A small servo joint has a ball bearing, 30 x 42 x 7, at the front of its rotor, and its gear pushes the rotor to and fro with about 180 N. The bearing sits in a Ø42 pocket in an aluminium plate, its face level with a flat land that reaches out to Ø56; the pocket's floor stops it one way. This part must stop the outer ring the other way without touching the seal or inner ring, which lie inside Ø37.5. The motor's winding begins 4 mm above the land, so everything must stay under that, with whatever holds the part down. It lives inside a closed housing, dry. Make 600 a year, three for each robot.

A flat ring is enough: it rests on the land and overlaps the bearing's outer ring. Its bore is Ø38, which covers 2 mm of the ring and stays clear of the seal. Its outside is Ø56, the same as the land.

Four M3 button-head screws on a Ø49 circle hold it, midway between the Ø42 pocket and the rim. Their heads are 1.65 mm high. With a ring of 1.5 mm that makes 3.15 mm, which leaves 0.85 mm to the winding.

The thickness has strength to spare. The 180 N acts about 4.5 mm inside the screw circle, and spread round the ring it bends the 1.5 mm sheet with about 16 MPa.

It is laser-cut from DC01, holes of Ø3.2 included, then tumbled and zinc-plated. Tumbling matters here: a loose burr would end up in the bearing or the motor's air gap.

The part in FreeCAD (millimetres):

```python
"""Wrist retainer."""

import math
import FreeCAD as App
import Part
from FreeCAD import Vector

BEARING_D = 42
RETAINER_T = 1.5
RETAINER_LAND = 7
RETAINER_SCREWS = 4


def polar(radius, angle):
    return radius * math.cos(math.radians(angle)), radius * math.sin(math.radians(angle))


def circle_of(diameter, count, z=0):
    """Places on a bolt circle, half a pitch off the x axis."""
    return [Vector(*polar(diameter / 2, 360 * (k + 0.5) / count), z) for k in range(count)]


def ring(bore, outer, z0, z1):
    base = Vector(0, 0, z0)
    return Part.makeCylinder(outer / 2, z1 - z0, base).cut(Part.makeCylinder(bore / 2, z1 - z0, base))


def drill(shape, places, diameter, depth):
    """Holes that go down from their places."""
    return shape.cut([Part.makeCylinder(diameter / 2, depth, place, Vector(0, 0, -1)) for place in places])


def retainer_places(z):
    return circle_of(BEARING_D + RETAINER_LAND, RETAINER_SCREWS, z)


part = ring(BEARING_D - 4, BEARING_D + 2 * RETAINER_LAND, 0, RETAINER_T)
part = drill(part, retainer_places(RETAINER_T), 3.2, RETAINER_T)

result = part
Part.show(result)
```
